Design the tray that locates a box of pipette tips on a robot's deck while eight tips are pressed onto the pipette at once.

- Box: footprint 127.76 x 85.48 mm, corner radius about 3.2, height up to 60. It drops in by hand and may shift in the tray by no more than 0.3 each way.
- Deck: flat, with two pins of 4 mm diameter, 100 apart on the station's long centreline. They stand 3 proud.
- Neighbouring stations have their centres 135.5 away lengthwise and 102 across, and may hold trays just as large.
- Passing tips travel 69.5 above the deck, and need 5 mm of air over the box.
- Load: 150 N downward, spread over one row of tips.
- It is lifted off for cleaning with alcohol.
- Quantity: 300 a year.

The floor's thickness is boxed in from both sides. It must exceed the pins' 3 mm, or the box would rock on them, and stay under 4.5 to keep the air above a 60 mm box. I make it 3.5.

The pocket is 128.3 x 86, which leaves the box about 0.27 each way. Its corners have a radius of 1.7, smaller than the box's, so the flat sides do the locating. Walls of 2.5 and 2.6 bring the outside to 133.5 x 91, and neighbouring trays stay 2 apart. The rim is 18.5 high, so the box stands 15 deep.

Acetal plate mills cleanly, takes up little water and withstands alcohol. At 300 a year a mould isn't worth making. The pin holes are 4.4, so that the tray lifts off easily. The floor also has four 9 mm holes and a shallow groove, and the rim has notches.

The part in CadQuery (millimetres):

```python
"""Tip box holder."""

import cadquery as cq

PLATE = (128.3, 86)  # pocket of an ANSI/SLAS microplate
pins, pin = 50, 4

l, w, h = 133.5, 91, 18.5
floor = 3.5
r = 1.7
holes, hole = (27, 19), 9
groove = (3, 0.5)
notch = (3, 3)
long_notches = (-45, -15, 15, 45)
end_notches = (-28, 0, 28)


def tray(well):
    """A labware holder: a rim with notches round a well, with a shallow groove along its floor, on two of the deck's pins."""
    body = cq.Workplane("XY").rect(l, w).extrude(h).edges("|Z").fillet(2)
    pocket = (
        cq.Workplane("XY", origin=(0, 0, floor))
        .rect(*well)
        .extrude(h - floor)
        .edges("|Z")
        .fillet(r)
    )
    slot = (
        cq.Workplane("XY", origin=(0, 0, floor - groove[1]))
        .slot2D(2 * (pins - 8) + groove[0], groove[0])
        .extrude(groove[1])
    )
    rim = cq.Workplane("XY", origin=(0, 0, h - notch[1]))
    across = rim.pushPoints([(x, 0) for x in long_notches]).rect(notch[0], w).extrude(notch[1])
    along = rim.pushPoints([(0, y) for y in end_notches]).rect(l, notch[0]).extrude(notch[1])
    pin_holes = (
        cq.Workplane("XY")
        .pushPoints([(-pins, 0), (pins, 0)])
        .circle((pin + 0.4) / 2)
        .extrude(floor)
    )
    return body.cut(pocket).cut(slot).cut(across).cut(along).cut(pin_holes)


holder = tray(PLATE).cut(
    cq.Workplane("XY")
    .rarray(2 * holes[0], 2 * holes[1], 2, 2)
    .circle(hole / 2)
    .extrude(floor)
)

result = holder
```
